Pressing this piece with a finger opens a wire terminal at both ends; letting go clamps the wires. Its housing is 20 × 7 mm outside and 8.5 high, with a pocket 18.4 × 4.8 mm at the top. All heights are from the housing's underside. Two springs, 2.7 mm across and 1.9 inside, stand 1.8 mm either side of the middle and end at 9.2 mm; each pushes with 7 N, rising to 10 N when pressed 1.6 mm. A fixed metal tooth at each end, 2.2 mm wide and 7.8 mm from the middle, points down to 5.4 mm, and the wire must be squeezed up against it. The teeth hang from two metal legs that stand in the pocket, one at each end, with 17.2 mm between them. Bare ends are 5 mm long and must not reach the springs. Until the teeth are fitted, the button must stay in by itself, using channels beside the pocket with a ceiling at 4.8 mm. The next button is 10.5 mm away. We need 100,000 a year.

Nylon PA6 is chosen because the piece must both snap in and carry a steady spring load. It is one moulding: a saddle for the finger, a block at each end for the wires, and two snap arms between them.

Each block has a hole 2.4 mm wide whose flat floor, at 5.4 mm, is the jaw. Behind it the bare end runs into a small room closed by a 0.7 mm wall, so it cannot touch a spring.

The springs push on a 3.2 × 0.9 mm spine under the saddle, which passes their force to both blocks; tapered pips keep them in place. The saddle's underside is at 10.1 mm and meets the housing after 1.6 mm.

The arms are 0.7 mm thick and bend about 0.33 mm on the way in, a strain near 1.4 %. Their hooks then sit 0.4 mm below the channel's ceiling, so with the teeth fitted the springs load the wires and not the hooks.

CAD program (build123d, mm):

```python
"""Button. Drawn released, with z from the housing's underside."""

from build123d import *

LEAST_DRAFT = 0.5  # degrees, ribs and pockets
LEAD_IN = 0.3
POLE_WIDE = 7
POLE_H = 8.5
SADDLE_L, SADDLE_WAIST, SADDLE_END, SADDLE_MID, LOBE_LOW = 19.2, 6.2, 13, 11.8, 11.2
GRIP_LINES, GRIP_PITCH, GRIP_R, GRIP_DEPTH = 13, 1.3, 1, 0.05  # fine grooves across the saddle
BUTTON_TRAVEL = 1.6
SADDLE_LOW = POLE_H + BUTTON_TRAVEL
STEM_L, STEM_W, STEM_WALL, ARM_L, SLIT = 17, 4.4, 0.7, 4.6, 1
SPINE_W, SPINE_H = 3.2, 0.9  # under the saddle, from block to block; the springs bear on it
SPINE_LOW = SADDLE_LOW - SPINE_H
ARM_LOW = 3.2
HOOK_W = 1.8
HOOK_Z = 4.4
HOOK_OUT = 0.5
JAW_LOW, JAW_Z, JAW_IN, JAW_HOLE_W, JAW_HOLE_H, WIRE_STOP = 4, 5.4, 6.7, 2.4, 3.1, 4  # a bare end lies on the jaw and runs on to the stop
BUTTON_SPRING_X = 1.8
PIN_D = 1.75
PIP_H = 1.5
UP = (Align.CENTER, Align.CENTER, Align.MIN)
SIDES = (-1, 1)

lobe_x, lobe_r, past = SADDLE_L / 2 - POLE_WIDE / 2, POLE_WIDE / 2, SADDLE_L / 2 + 0.4
block_l = (STEM_L - ARM_L) / 2 - SLIT
stem_top = (LOBE_LOW + SADDLE_MID) / 2
with BuildPart() as button:
    # saddle
    with BuildSketch(Plane.XY.offset(SADDLE_LOW)):
        with BuildLine():
            side = [(lobe_x + 2.5, 2.5), (lobe_x, lobe_r), (lobe_x / 2, SADDLE_WAIST / 2 + 0.15), (0, SADDLE_WAIST / 2)]
            half = [(SADDLE_L / 2, 0), *side, *[(-x, y) for x, y in side[-2::-1]]]
            Spline(*half, *[(-x, -y) for x, y in half], periodic=True)
        make_face()
    extrude(amount=SADDLE_END - SADDLE_LOW + 1)
    with BuildSketch(Plane.XZ):
        with BuildLine():
            crest = Spline((-past, SADDLE_END - 0.4), (-lobe_x - 1, SADDLE_END), (0, SADDLE_MID), (lobe_x + 1, SADDLE_END), (past, SADDLE_END - 0.4))
            for s in SIDES:
                Polyline((s * past, SADDLE_END - 0.4), (s * past, LOBE_LOW), (s * lobe_x, LOBE_LOW), (s * (ARM_L / 2 + 0.5), SADDLE_LOW), (0, SADDLE_LOW))
        make_face()
    extrude(amount=POLE_WIDE, both=True, mode=Mode.INTERSECT)
    fillet(button.faces().sort_by(Axis.Z)[-1].edges(), 0.35)
    with BuildSketch(Plane.XZ):
        stations = [0.5 + (i - (GRIP_LINES - 1) / 2) * GRIP_PITCH / crest.length for i in range(GRIP_LINES)]
        with Locations([crest @ u + (crest % u).rotate(Axis.Z, 90) * (GRIP_R - GRIP_DEPTH) for u in stations]):
            Circle(GRIP_R)
    extrude(amount=POLE_WIDE, both=True, mode=Mode.SUBTRACT)
    # end blocks: the wire hole over the jaw, and behind it a room for the bare end, walled off from the springs
    with BuildSketch(Plane.XY.offset(stem_top)):
        with GridLocations(STEM_L - block_l, 0, 2, 1):
            Rectangle(block_l, STEM_W)
    extrude(amount=JAW_LOW - stem_top, taper=LEAST_DRAFT)
    ends = button.edges().group_by(Axis.Z)[0].sort_by(Axis.X)
    chamfer([ends[0], ends[-1]], LEAD_IN)
    with BuildSketch(Plane.XY.offset(JAW_LOW)):
        with GridLocations(JAW_IN + WIRE_STOP, 0, 2, 1):
            Rectangle(JAW_IN - WIRE_STOP, JAW_HOLE_W + 0.1)
    extrude(amount=SADDLE_LOW - JAW_LOW, taper=LEAST_DRAFT, mode=Mode.SUBTRACT)
    with Locations([(s * (JAW_IN + STEM_L / 2) / 2, 0, JAW_Z) for s in SIDES]):
        Box(STEM_L / 2 - JAW_IN + 0.4, JAW_HOLE_W, JAW_HOLE_H, align=UP, mode=Mode.SUBTRACT)
    with BuildSketch(Plane.XY.offset(stem_top)):  # spine
        Rectangle(ARM_L + 2 * SLIT + STEM_WALL, SPINE_W)
    extrude(amount=SPINE_LOW - stem_top)
    with Locations([(s * BUTTON_SPRING_X, 0, SPINE_LOW - PIP_H) for s in SIDES]):  # pips for the springs
        Cone(PIN_D / 4, PIN_D / 2, PIP_H, align=UP)
    # snap arms, which narrow to bend in between the springs
    with BuildPart():
        with BuildSketch(Plane.YZ):
            out, root = STEM_W / 2, STEM_W / 2 - STEM_WALL
            Polygon((root, SADDLE_LOW), (root + 0.07, ARM_LOW), (out, ARM_LOW), (out + HOOK_OUT, HOOK_Z - 0.2), (out + HOOK_OUT, HOOK_Z), (out, HOOK_Z), (out, SADDLE_LOW), align=None)
            mirror(about=Plane.YZ)
        extrude(amount=ARM_L, both=True)
        with BuildSketch(Plane.XZ):
            side = [(HOOK_W / 2 - 0.05, ARM_LOW), (HOOK_W / 2, HOOK_Z + 1), (ARM_L / 2 - 0.05, POLE_H - 0.5), (ARM_L / 2, SADDLE_LOW)]
            Polygon(*side, *[(-x, z) for x, z in reversed(side)], align=None)
        extrude(amount=POLE_WIDE, both=True, mode=Mode.INTERSECT)

result = button.part
```
